This piece joins a robot arm's link to three planet gears and passes on 27 N m at peak and 8.8 N m of tilting. Depths count from the link face: six M3, 6 mm deep, on 27 mm at 30°+60°n, three 4 mm dowels on 24 mm at 60°+120°n. A crossed roller bearing, 35 mm bore and up to 0.075 mm narrow, lies from 3 to 8 mm under a ring with four M2 on 32 mm at 75°+90°n. Planets of 14.5 × 7.5 mm, each with a 0.5 mm washer at both ends and 0.1 mm of play, turn on 4 mm pins at 11.25 mm radius and 120°n, from 9.2 to 17.8 mm; a back plate follows, with three M3 on 26 mm at 60°+120°n and three 2 mm dowels on 29 mm at 78°+120°n. This end passes a 35.15 mm bore. On the axis: a 9 × 2.5 mm bearing from 6.7 mm and a pressed 2 mm shaft. Yearly: 3,000.

Link face, bearing seat and planet carrier are one piece of 7075, so no joint lies between them. It is turned from both ends and then milled.

The rear is 34.4 mm across. Three round-ended bays, 15.5 mm wide, clear the planets by 0.5 mm and leave three posts for the back plate. Each planet puts 27 / (3 × 0.01125) = 800 N on its pin. Half enters the flange over 2.7 mm of hole, after the chamfers of hole and pin: about 37 MPa. The holes go on narrower, so the pins can't walk forward.

The bearing's inner ring stands on a 37.5 mm shoulder. Its seat is 4.9 mm long, 0.1 mm less than the ring's nominal width, so even a narrow ring is clamped. At the front, lobes give each thread and dowel its wall, and pockets in the face take out weight.

The part in CadQuery (millimetres):

```python
"""Output flange. Also the carrier of the output planets: three posts reach down between them. z = 0 is at the posts' ends; the link face is on top, at z = 17.8."""

import math
import cadquery as cq

BODY_D, LENGTH = 57, 56.5
CLAMP = 0.15  # the cap stands so far off the barrel, so that its screws clamp the main bearing's outer ring
NIP = 0.1  # the seat is so much shorter than the inner ring, which is sold up to 0.075 under its width; the retainer springs on the ring, then seats on the flange
COVER_H, PLATE_H, BARREL_H, CAP_H = 6.5, 5, 35 - CLAMP, 8.2
SEAM, EDGE, LEAD = 0.15, 0.2, 0.3  # chamfers: at a seam, on a free edge, into a fit
PIN_PRESS = 0.01
BOND = 0.02  # a seat is so much over what is bonded into it
CORNER = 1.7  # inside corners between the lobes
DOWEL_D = 2
DOWEL_L = 6
DOWEL_ROOM = 0.5
CAP_LIP = 1.2
FLANGE_BORE, FLANGE_EDGE = 9.4, 0.25
OUTPUT_PCD, OUTPUT_TAP, OUTPUT_CSK, OUTPUT_HOLES = 27, 6, 3.5, range(30, 390, 60)  # output face: 6 x M3 on PCD 27
OUTPUT_DOWEL_PCD, OUTPUT_DOWEL_D, OUTPUT_DOWEL_DEPTH = 24, 4.03, 4.5  # takes 4 m6 dowels, ISO 8734
PLANETS, POSTS = (0, 120, 240), (60, 180, 300)  # deep pockets lie over the planets, shallow ones over the posts
LOBE_BASE_R = 13.4
THREAD_LOBE_R = 2.2
DOWEL_LOBE_R = 2.8
SHALLOW_DEPTH, DEEP_DEPTH = 1.5, 4.6  # floor of the deep pockets
SHALLOW_POCKET = [(6.4, 2.4, 2), (11.4, 5.3, 2), (12.8, 0, 5)]  # corners of one half: outward, across, radius
DEEP_POCKET = [(6.4, 2.4, 2), (10.2, 4.6, 3), (15, 1.9, 1.7)]
RETAINER_PCD, RETAINER_SCREWS = 32, range(75, 435, 90)
RETAINER_TAP = 4.3
MAIN_BEARING = (35, 46, 5)  # crossed rollers: bore, outside, width
SHOULDER_D, SHOULDER_H = 37.5, 1.2
POST_D, POST_BORE, PLANET_BAY = 34.4, 12, 15.5
POST_PCD = 26
POST_TAP = 5.8
POST_DOWEL_PCD = 29
POST_DOWELS = (78, 198, 318)
OUT_MODULE = 0.5
OUT_SUN = 18
OUT_PLANET = 27
OUT_FACE = 7.5
OUT_NEEDLES = (4, 7, 7)
OUT_PIN_L = 13.8
OUT_PIN_GRIP = 3.2
OUT_PIN_STOP = 3.4
WASHER, END_PLAY = (4.05, 8, 0.5), 0.1  # DIN 988
UPPER_SUN_BEARING = (5, 9, 2.5)
SENSING_D = 2
PITCH = {1.6: 0.35, 2: 0.4, 2.5: 0.45, 3: 0.5}
OUT_CENTRES = OUT_MODULE * (OUT_SUN + OUT_PLANET) / 2
WASHER_T = WASHER[2]
OUT_BAY_H = OUT_FACE + 2 * WASHER_T + END_PLAY
PLATE_Z = COVER_H
BARREL_Z = PLATE_Z + PLATE_H
CAP_Z = BARREL_Z + BARREL_H + CLAMP
RETAINER_Z = CAP_Z + CAP_H - CAP_LIP
MAIN_BEARING_Z = RETAINER_Z - MAIN_BEARING[2]
FLANGE_Z = MAIN_BEARING_Z - SHOULDER_H - OUT_BAY_H
OUT_PIN_OUT = OUT_PIN_L - OUT_PIN_GRIP - OUT_BAY_H  # pins and dowels reach so far into the back plate
FLANGE_H, LOBE_FOOT = LENGTH - FLANGE_Z, RETAINER_Z - NIP - FLANGE_Z
SUN_SEAT_TOP = OUT_BAY_H + UPPER_SUN_BEARING[2]
FLANGE = ([(POST_D, 0, EDGE), (POST_D, OUT_BAY_H), (SHOULDER_D, OUT_BAY_H, EDGE), (SHOULDER_D, OUT_BAY_H + SHOULDER_H),
           (MAIN_BEARING[0] + 0.01, OUT_BAY_H + SHOULDER_H), (MAIN_BEARING[0] + 0.01, LOBE_FOOT, LEAD)],
          [(POST_BORE, 0), (POST_BORE, OUT_BAY_H), (UPPER_SUN_BEARING[1] + BOND, OUT_BAY_H, EDGE), (UPPER_SUN_BEARING[1] + BOND, SUN_SEAT_TOP),
           (7.6, SUN_SEAT_TOP), (7.6, SUN_SEAT_TOP + 0.3), (SENSING_D, SUN_SEAT_TOP + 0.3), (SENSING_D, FLANGE_H - DEEP_DEPTH, EDGE),
           (FLANGE_BORE, FLANGE_H - DEEP_DEPTH), (FLANGE_BORE, LOBE_FOOT)])
FLIP = cq.Location((0, 0, 0), (1, 0, 0), 180)


def around(diameter, angles, z=0):
    """Places on a circle, each with its x pointing outward."""
    return [cq.Location((0, 0, 0), (0, 0, 1), angle) * cq.Location((diameter / 2, 0, z)) for angle in angles]


def placed(tool, places):
    """Copies of a tool at all the places."""
    return cq.Workplane(obj=cq.Compound.makeCompound([tool.val().moved(place) for place in places]))


def turned(outside, inside):
    """A turned shape from the corners (diameter, height, chamfer) of its outside and its inside."""
    corners = [*outside, *inside[::-1]]
    points = [cq.Vector(c[0] / 2, c[1]) for c in corners]
    drawn = []
    for k, (corner, p) in enumerate(zip(corners, points)):
        beside = (points[k - 1], points[(k + 1) % len(points)])
        drawn += [p + (q - p).normalized() * corner[2] for q in beside] if len(corner) > 2 else [p]
    return cq.Workplane("XZ").polyline([(p.x, p.y) for p in drawn]).close().revolve(360, (0, 0, 0), (0, 1, 0))


def both_halves(half):
    """Corners of an outline that is symmetric about x, counter-clockwise."""
    return [*[(x, -y, r) for x, y, r in half], *[c for c in half[::-1] if c[1]]]


def tap_drill_depth(thread, depth):
    return depth + 1.5 * PITCH[thread] + 0.05


def blind_hole(d, depth, mouth=0):
    """A hole below z = 0 that is reamed to depth and drilled 0.5 deeper, with the drill's point and a countersink at its mouth."""
    drilled = depth + 0.5
    top = [(d, (d - mouth) / 2), (mouth, 0)] if mouth else [(d, 0)]
    return turned([(0.02, -drilled - 0.3 * d), (d, -drilled), *top], [(0, -drilled - 0.3 * d), (0, 0)])


def dowel_hole(fit, engaged):
    """For so much of a dowel's length; fit is what the hole has over the dowel."""
    return blind_hole(DOWEL_D + fit, engaged + DOWEL_ROOM, DOWEL_D + 2 * SEAM)


def stepped_hole(d, depth, drill, length, mouth=0):
    """A hole below z = 0 that is drilled through and reamed only to depth, so that its pin can't walk out."""
    top = [(d, (d - mouth) / 2), (mouth, 0)] if mouth else [(d, 0)]
    return turned([(drill, -length), (drill, -depth), (d, -depth), *top], [(0, -length), (0, 0)])


def tapped_hole(thread, depth, mouth=0):
    """A blind thread below z = 0, its tap drill below it and a countersink at its mouth."""
    core, drilled = thread - PITCH[thread], tap_drill_depth(thread, depth)
    top = [(thread, (thread - mouth) / 2), (mouth, 0)] if mouth else [(thread, 0)]
    return turned([(0.02, -drilled - 0.3 * core), (core, -drilled), (core, -depth), (thread, -depth), *top],
                  [(0, -drilled - 0.3 * core), (0, 0)])


def between_lobes(edge):
    c = edge.Center()
    return abs(math.hypot(c.x, c.y) - LOBE_BASE_R) < 0.01 and abs(c.y) > 0.01


def lobes(height):
    """The output face's lobes, from their foot up."""
    return (
        cq.Workplane(origin=(0, 0, LOBE_FOOT))
        .circle(LOBE_BASE_R).extrude(height)
        .pushPoints(around(OUTPUT_PCD, OUTPUT_HOLES)).circle(THREAD_LOBE_R).extrude(height)
        .pushPoints(around(OUTPUT_DOWEL_PCD, POSTS)).circle(DOWEL_LOBE_R).extrude(height)
        .edges("|Z").filter(between_lobes).fillet(CORNER)
    )


def chamfered_pocket(corners, depth):
    """The room of a pocket below z = 0 whose edge is chamfered, from its corners (x, y, radius)."""
    outline = cq.Workplane().polyline([c[:2] for c in corners]).close().extrude(-depth)
    for x, y, radius in corners:
        outline = outline.edges("|Z").edges(cq.selectors.NearestToPointSelector((x, y, -depth / 2))).fillet(radius)
    floor = cq.Workplane(origin=(0, 0, -depth))
    room = (
        floor.box(2 * BODY_D, 2 * BODY_D, depth, centered=(True, True, False))
        .cut(outline)
        .faces(">Z")
        .edges(cq.selectors.BoxSelector((0, -BODY_D / 2, -1), (BODY_D / 2, BODY_D / 2, 1)))
        .chamfer(FLANGE_EDGE)
    )
    return floor.box(BODY_D, BODY_D, depth, centered=(True, True, False)).cut(room)


face = (
    lobes(FLANGE_H - LOBE_FOOT)
    .faces(">Z").workplane().hole(FLANGE_BORE)
    .faces(">Z").edges().chamfer(FLANGE_EDGE)
)
flange = turned(*FLANGE).union(face)

for half, depth, angles in ((SHALLOW_POCKET, SHALLOW_DEPTH, POSTS), (DEEP_POCKET, DEEP_DEPTH, PLANETS)):
    flange = flange.cut(placed(chamfered_pocket(both_halves(half), depth), around(0, angles, FLANGE_H)))

flange = (
    flange
    .cut(placed(blind_hole(OUTPUT_DOWEL_D, SHALLOW_DEPTH + OUTPUT_DOWEL_DEPTH), around(OUTPUT_DOWEL_PCD, POSTS, FLANGE_H)))
    .cut(placed(tapped_hole(3, OUTPUT_TAP, OUTPUT_CSK), around(OUTPUT_PCD, OUTPUT_HOLES, FLANGE_H)))
    .cut(placed(tapped_hole(2, RETAINER_TAP), around(RETAINER_PCD, RETAINER_SCREWS, LOBE_FOOT)))
)

bays = (
    cq.Workplane()
    .pushPoints(around(2 * OUT_CENTRES + PLANET_BAY, PLANETS))
    .slot2D(2 * PLANET_BAY, PLANET_BAY)
    .extrude(OUT_BAY_H)
)
pin_hole = stepped_hole(OUT_NEEDLES[0] - PIN_PRESS, OUT_PIN_GRIP, OUT_PIN_STOP, FLANGE_H - OUT_BAY_H, OUT_NEEDLES[0] + 2 * SEAM)
flange = (
    flange
    .cut(bays)
    .cut(placed(pin_hole, [place * FLIP for place in around(2 * OUT_CENTRES, PLANETS, OUT_BAY_H)]))
    .cut(placed(dowel_hole(0, DOWEL_L - OUT_PIN_OUT), [place * FLIP for place in around(POST_DOWEL_PCD, POST_DOWELS)]))
    .cut(placed(tapped_hole(3, POST_TAP), [place * FLIP for place in around(POST_PCD, POSTS)]))
)

result = flange
```
